A squat rack's front legs stand on steel plates that would scratch a floor. A shoe goes under each.

- The plate is 124 mm square with 32 mm corner radii and 4 mm thick. Its edges are free all round, but at the rear only up to its top face: the leg, 80 mm wide and on the centre line, lies on the plate and runs on over the rear edge.
- An 11 mm anchor hole lies on the centre line, 45 mm forward of the plate's middle, and must stay usable.
- The shoe is pushed on from below by hand and stays on when the rack is lifted.
- It carries up to 900 N.
- When the rack's width is changed, the leg is pushed sideways over the floor, so the shoe must slide easily and ride over small edges. Other feet provide the grip.
- 0 to 35 °C, damp.
- Yearly need: 20,000.

Sliding rules out rubber, so the shoe is hard HDPE, injection-moulded. It is a tray 136 mm square with a 4 mm floor and a rim 4 mm high, and 0.3 mm of play round the plate. The sole's edge is bevelled at 35 degrees from the vertical to ride over joints in the floor.

Two lips, each 24 mm long, snap 0.6 mm over the plate's side edges, so no screws are needed. Windows through the floor below them let the lower mould half form the lips without slides. A hole continues the anchor hole.

Ten grooves, 12 mm apart, cross the sole. They are only 0.5 mm deep: deeper ones would make the wall uneven, and a broad flat moulding then bows as it cools. The load is no issue, since 900 N over the plate's area is about 0.06 MPa.

CAD program (CadQuery, mm):

```python
"""Shoe. Hard, with a bevelled sole: it glides when the width is set, and the rack's other feet provide the grip."""

import math

import cadquery as cq

PLATE = 124
PLATE_R = 32
PLATE_T = 4
ANCHOR_D = 11
ANCHOR_Y = -45
SHOE_RIM, SHOE_H, TREAD_PITCH, TREAD_COUNT = 6, 8, 12, 10
TREAD_DEEP, TREAD_R = 0.5, 2.5  # shallow grooves keep the sole's wall even, so that it cools flat
LIP, LIP_L, LIP_H = 0.6, 24, 2  # two lips of the shoe snap over the plate
PLAY, DRAFT = 0.3, 0.6  # of a moulding


def shoe_windows():
    """Under the lips, for the mould."""
    height = SHOE_H + PLAY
    flare = 2 * height * math.tan(math.radians(2))
    return (
        cq.Workplane("XY")
        .rarray(PLATE + 2 * PLAY - 3, 1, 2, 1)
        .rect(3 + flare, LIP_L + 1 + flare)
        .extrude(height, taper=2)
    )


size, floor, edge = PLATE + 2 * SHOE_RIM, SHOE_H - PLATE_T, PLATE / 2

plan = cq.Sketch().rect(size, size).vertices().fillet(PLATE_R + SHOE_RIM)
recess = cq.Sketch().rect(PLATE + 2 * PLAY, PLATE + 2 * PLAY).vertices().fillet(PLATE_R + PLAY)
base = cq.Workplane("XY", origin=(0, 0, floor))

rim = base.placeSketch(plan).extrude(PLATE_T, taper=DRAFT)
sole = base.placeSketch(plan).extrude(-floor, taper=35)
pocket = base.placeSketch(recess).extrude(PLATE_T, taper=-DRAFT)

lip = (
    cq.Workplane("XZ", origin=(0, LIP_L / 2, 0))
    .polyline([
        (edge - LIP, SHOE_H),
        (edge + 4, SHOE_H),
        (edge + 3, SHOE_H + LIP_H),
        (edge + PLAY, SHOE_H + LIP_H),
        (edge - LIP, SHOE_H + 0.8),
    ])
    .close()
    .extrude(LIP_L)
)

anchor = cq.Solid.makeCone(ANCHOR_D / 2 + 0.1, ANCHOR_D / 2, floor, pnt=cq.Vector(0, ANCHOR_Y, 0))

treads = (
    cq.Workplane("XZ", origin=(0, 0, TREAD_DEEP - TREAD_R))
    .rarray(TREAD_PITCH, 1, TREAD_COUNT, 1)
    .circle(TREAD_R)
    .extrude(size, both=True)
)

shoe = (
    rim.union(sole)
    .cut(pocket)
    .union(lip)
    .union(lip.mirror("YZ"))
    .cut(shoe_windows())
    .cut(cq.Workplane(obj=anchor))
    .cut(treads)
)

result = shoe
```
